- Moves the water of a pool robot upward, from the filters to the outlet; the reaction presses the robot on the wall.
- Datum: upper end of the vertical motor shaft; z up, in mm.
- Shaft Ø8 with a flat 3 from the axis over its last 15, and an M4 thread in its end. The screw is M4 × 10, head Ø8.
- Duct: Ø64.3 at z -16, narrowing to Ø63.9 at z 4; it starts at z -18. A grille begins at z 13.
- The shaft's seal housing ends at z -30.
- 2,800 rpm, anticlockwise from above; 0.25 N m rated, 0.5 peak.
- Wanted flow: 20 m³/h.
- Fine grit gets through the filters.
- 20,000 a year.

A low head and a large flow in a straight duct call for an axial propeller. Three blades with a lead of 65 mm would move 29 m³/h without slip, which leaves a third for losses.

Each blade spans 100° of the circle, so none hides another from above. The mould then opens straight, with a parting that climbs along the blades. Glass-filled nylon keeps the blades, 2.4 mm thick measured upright, stiff and tough.

At Ø60.5 the tips clear the duct by 1.7 to 1.9 mm, enough for grit, moulding scatter and the nylon's swelling.

The Ø15 hub takes torque on the shaft's flat, and the screw only holds it down. The blades are left-handed: they lift water in the motor's direction, and their drag tightens the screw.

The part in FreeCAD (millimetres):

```python
"""Impeller. Three blades that lift the water turning anticlockwise from above, so that their drag tightens the screw; z = 0 is the hub's lower end."""

import math
import FreeCAD as App
import Part
from FreeCAD import Vector

DRAFT, FINE_DRAFT = 1, 0.6
WALL = 3
BOX_WALL = 3.2
BOX_DIP_Z = 130.5
PUMP_SEAT_Z = BOX_DIP_Z - BOX_WALL
HOUSING_FLANGE = 5
PUMP_SHAFT = 8
PUMP_FLAT = 3
PUMP_SHAFT_LENGTH = 52
FLAT_LENGTH = 15
IMPELLER_D, IMPELLER_HUB, IMPELLER_Z, BLADES, BLADE_ANGLE, BLADE_LEAD, BLADE, BLADE_FOOT = 60.5, 15, 157, 3, 100, 65, 2.4, 0.8


def tan(angle):
    return math.tan(math.radians(angle))


def polar(radius, angle):
    return radius * math.cos(math.radians(angle)), radius * math.sin(math.radians(angle))


def boss(d, height, draft=DRAFT, z=0):
    """A round boss or core pin that stands at height z and narrows by its draft."""
    if draft:
        return Part.makeCone(d / 2, d / 2 - height * tan(draft), height, Vector(0, 0, z))
    return Part.makeCylinder(d / 2, height, Vector(0, 0, z))


PUMP_FACE_Z = PUMP_SEAT_Z - HOUSING_FLANGE
PUMP_END_Z = PUMP_FACE_Z + PUMP_SHAFT_LENGTH


def flatted(d, flat, z):
    """The outline at height z of a round with a flat that faces +X."""
    y = math.sqrt((d / 2) ** 2 - flat ** 2)
    low, high = Vector(flat, -y, z), Vector(flat, y, z)
    return Part.Wire([
        Part.Arc(high, Vector(-d / 2, 0, z), low).toShape(),
        Part.LineSegment(low, high).toShape(),
    ])


def blade(low, high, inner, outer):
    """A left-hand helical strip round Z that rises by the blades' lead, between two radii and two heights."""
    angles = [BLADE_ANGLE * k / 6 for k in range(7)]
    sections = []
    for a in angles:
        corners = ((inner, low), (outer, low), (outer, high), (inner, high), (inner, low))
        sections.append(Part.makePolygon([Vector(*polar(r, -a), z + BLADE_LEAD * a / 360) for r, z in corners]))
    return Part.makeLoft(sections, True, False, False, 8)


def around(shape):
    """One copy of the shape for each blade, evenly round Z."""
    return [shape.rotated(Vector(0, 0, 0), Vector(0, 0, 1), 360 * k / BLADES) for k in range(BLADES)]


IMPELLER_HEIGHT = PUMP_END_Z - IMPELLER_Z + WALL + 2

impeller = boss(IMPELLER_HUB, IMPELLER_HEIGHT, FINE_DRAFT)

# under the blades the hub's draft runs the other way
foot_cone = boss(IMPELLER_HUB + 0.2, IMPELLER_HEIGHT, -FINE_DRAFT)
feet = around(blade(-BLADE_LEAD / 2, BLADE_FOOT + BLADE / 2, IMPELLER_HUB / 2 - 1.5, IMPELLER_HUB))
impeller = impeller.multiFuse([foot.common(foot_cone) for foot in feet]).removeSplitter()

blades = around(blade(BLADE_FOOT, BLADE_FOOT + BLADE, IMPELLER_HUB / 2 - 1, IMPELLER_D / 2))
impeller = impeller.multiFuse(blades).removeSplitter()

bore = PUMP_END_Z - IMPELLER_Z
impeller = impeller.cut(boss(PUMP_SHAFT + 0.6, bore - FLAT_LENGTH + 0.5))

shaft_d, shaft_flat = PUMP_SHAFT + 0.12, PUMP_FLAT + 0.06
widening = FLAT_LENGTH * tan(FINE_DRAFT)
shaft = Part.makeLoft([
    flatted(shaft_d, shaft_flat, bore),
    flatted(shaft_d + 2 * widening, shaft_flat + widening, bore - FLAT_LENGTH),
], True, True)
impeller = impeller.cut(shaft)

impeller = impeller.cut(boss(4.5, IMPELLER_HEIGHT, 0))
impeller = impeller.cut(boss(8.8, 2, -3, bore + WALL))

result = impeller.removeSplitter()
Part.show(result)
```
